Two of these plates, welded to a wheel boss, make one rocking arm of an underwater crawler's track suspension. From the pivot, which takes a pressed-in bush of 30 mm outside diameter, the 36 mm wheel boss is 115 mm out and 72 mm down, and a 12 mm pin for a spring damper is 108 mm out and 108 mm up. A second arm swings on the same pivot with its plates at a 6.1 mm pitch from these, all between a beam face 20 mm and a wheel disc 35 mm from the track's middle. On a crest the wheel brings 1.1 kN up, with about 0.7 kN sideways in a turn on the spot; mud, fresh water, 480 a year.

The upward load runs in the plane of the plate and is easy. The sideways push bends the plates across their thickness, and there is no room to thicken them: at a 6.1 mm pitch, 4 mm leaves 2.1 mm between neighbours for weld scatter and grit. I estimate up to 300 MPa in a turn on a crest, still to be tested. That is past S235, so the plate is S355.

The outline is a bell crank with at least 9 mm of metal round the bush and the boss and 11 mm round the damper's pin. Large radii lead out of the pivot lobe, 45 mm towards the damper and 35 mm towards the wheel, where the bending turns the corner.

It is laser cut. The boss hole has 0.3 mm of play for welding. The bush seats are bored in line and the pin holes reamed only after the pair is welded, because the heat moves them. The program draws both finished, so the laser must cut them 2 mm smaller, at 28 mm and 10 mm. After welding the pin holes are first bored to 11.8 mm, as the reamer takes off only about 0.2 mm.

CAD program (build123d, mm):

```python
"""Arm plate. A bell crank about the pivot: the wheel below, the strut above."""

from build123d import *

WIDE = 60
BEAM_TOP = 202  # top of the beam that carries the pivot, above the ground
PLATE_T = 4
BELT_T = 12
TREAD_H = 16
WHEEL_D = 144
WHEEL_Z = BELT_T + TREAD_H + WHEEL_D / 2
BOSS_D = 36
PIVOT = (8, BEAM_TOP - WIDE / 2)
ARM_REACH, ARM_DROP, ARM_PIN = 115, PIVOT[1] - WHEEL_Z, (108, 108)
ARM_LOBE, ARM_HEAD, ARM_FOOT = 24, 17, 28
ARM_BUSH_D = 30
STRUT_PIN_D = 12


def outline(points):
    """A flat outline as (x, y); a third number rounds that corner."""
    with BuildSketch() as flat:
        Polygon(*[p[:2] for p in (points if area(points) > 0 else points[::-1])], align=None)
        for x, y, *radius in points:
            if radius:
                fillet(flat.vertices().sort_by_distance((x, y, 0))[0], radius[0])
    return flat.sketch


def area(points):
    return sum(a[0] * b[1] - b[0] * a[1] for a, b in zip(points, points[1:] + points[:1])) / 2


def plate(points, t, holes=(), windows=()):
    """A flat piece on z = 0, with round holes (x, y, d) and windows."""
    with BuildPart() as part:
        with BuildSketch():
            add(outline(points))
            for x, y, d in holes:
                with Locations((x, y)):
                    Circle(d / 2, mode=Mode.SUBTRACT)
            for window in windows:
                add(outline(window), mode=Mode.SUBTRACT)
        extrude(amount=t)
    return part.part


BOSS_HOLE = BOSS_D + 0.3
ARM_BORES = [(0, 0, ARM_BUSH_D), (*ARM_PIN, STRUT_PIN_D)]

(px, py), head, low = ARM_PIN, ARM_HEAD, -ARM_DROP - ARM_FOOT

result = plate([(-ARM_LOBE, ARM_LOBE, 23), (-ARM_LOBE, -ARM_LOBE, 23), (ARM_REACH - 45, -ARM_LOBE, 35), (ARM_REACH - ARM_FOOT + 3, low, 26), (ARM_REACH + ARM_FOOT + 2, low, 24),
              (px + head - 1, py + head, 15), (px - head + 1, py + head, 15), (px - head - 8, ARM_LOBE, 45)], PLATE_T, [(ARM_REACH, -ARM_DROP, BOSS_HOLE), *ARM_BORES])
```
